- Purpose: keeps spring-opened pliers closed in a pouch, as a strut between two bolts that approach each other when the tool opens.
- Datum: its own pivot bolt, a 6.38 mm shank; x toward the jaws, y toward the other bolt.
- The other bolt's hexagon head is 9.2 mm over corners and 32.8 mm away when held. The spring presses it toward the pivot with about 43 N. A full squeeze lifts it by 2.2 mm.
- Between handle wall and pivot bolt head there is 2.8 mm, of which a wave washer takes 0.8 mm.
- The thumb of the squeezing hand swings it toward the jaws, about 60°, and it must then stay clear of the work.
- A round handle ear, 10.2 mm in radius and centred at (-15.0, 16.4), is there to end the swing both ways. The ear turns about its own centre.
- Outdoor use; 20,000 a year.

The 2.8 mm slot less the washer leaves 2 mm, so the latch is a flat 2 mm strip of C45. A progressive die pierces, notches, bends and parts it; it is then hardened, nickel plated and baked.

The tip has a cradle of 4.65 mm radius that fits round the bolt head's corners. It catches 1.2 mm deep, so the 2.2 mm lift of a squeeze frees the head with about 1 mm to spare. The front flank is longer than the rear one and leads the head home.

For the thumb, a tab 9.5 mm wide is bent up from the front edge, well clear of the pivot hole.

The rear edge meets the ear at one end of the swing, and a heel behind the pivot meets it at the other. The ear's rim is concentric with its own pivot, so squeezing the tool doesn't push on the heel.

CAD program (CadQuery, mm):

```python
"""Latch."""

from math import atan2, cos, hypot, radians, sin, tan
import cadquery as cq

JAW_LINK = (18.8, 17.2)
JAW_POSE = 2.4
LATCH_THICK, LATCH_HOLE, LATCH_FRONT, LATCH_REAR, TOE = 2, 6.6, 5.8, -3.5, (3.8, -8.2, 1)
HEEL = (-12.5, -7.3, 1.2)
WAIST_Y = 6.3
CRADLE_R, CRADLE_FLANK, CATCH, HORN_X, HORN_LONG, HORN_R = 4.65, 35, 1.2, -4.8, 4.5, 0.75  # props the other link bolt's head
THUMB_FROM, THUMB_TO, THUMB_BEND, THUMB_R, THUMB_LONG, THUMB_CORNER = 13, 22.5, 6.8, 3, 4.5, 2  # bent tab

# the link bolt's height from the jaw bolt, with each jaw open so far
LINK_Z = hypot(*JAW_LINK) * sin(atan2(JAW_LINK[1], JAW_LINK[0]) - radians(JAW_POSE))


def outline(*corners):
    """A sketch through corners (x, y) or (x, y, radius)."""
    points = [corner[:2] for corner in corners]
    sketch = cq.Sketch().polygon(points + points[:1])
    for x, y, *radius in corners:
        if any(radius):
            sketch.reset().vertices(cq.selectors.NearestToPointSelector((x, y, 0))).fillet(*radius)
    return sketch.reset()


def latch_corners(tab_end):
    """The latch lying flat, its thumb tab out to x = tab_end: toe, front edge, tab, cradle, rear edge, heel.
    The cradle's front flank is the longer, and leads the head home."""
    tip, vee = 2 * LINK_Z - CRADLE_R + CATCH, 2 * LINK_Z - CRADLE_R / cos(radians(CRADLE_FLANK))
    slope, small = tan(radians(CRADLE_FLANK)), HORN_R
    return [TOE, (LATCH_FRONT, 1, 8),
            (LATCH_FRONT, THUMB_FROM, small), (tab_end, THUMB_FROM), (tab_end, THUMB_TO), (LATCH_FRONT, THUMB_TO, small),
            (LATCH_FRONT, vee + LATCH_FRONT * slope, 1), (0, vee, CRADLE_R), ((vee - tip) / slope, tip, small), (HORN_X, tip, small),
            (LATCH_REAR, tip - HORN_LONG, 4), (LATCH_REAR, WAIST_Y, 4), HEEL]


plate = (
    cq.Workplane("XY")
    .placeSketch(outline(*latch_corners(THUMB_BEND)).circle(LATCH_HOLE / 2, mode="s"))
    .extrude(LATCH_THICK)
)

outer = THUMB_R + LATCH_THICK
bend_z, top = outer, outer + THUMB_LONG
diagonal = sin(radians(45))

thumb = (
    cq.Workplane("XZ", origin=(0, THUMB_FROM, 0))
    .moveTo(THUMB_BEND, 0)
    .threePointArc((THUMB_BEND + outer * diagonal, bend_z - outer * diagonal), (THUMB_BEND + outer, bend_z))
    .lineTo(THUMB_BEND + outer, top)
    .lineTo(THUMB_BEND + THUMB_R, top)
    .lineTo(THUMB_BEND + THUMB_R, bend_z)
    .threePointArc((THUMB_BEND + THUMB_R * diagonal, bend_z - THUMB_R * diagonal), (THUMB_BEND, LATCH_THICK))
    .close()
    .extrude(THUMB_FROM - THUMB_TO)
    .edges("|X").edges(">Z").fillet(THUMB_CORNER)
)

result = plate.union(thumb)
```
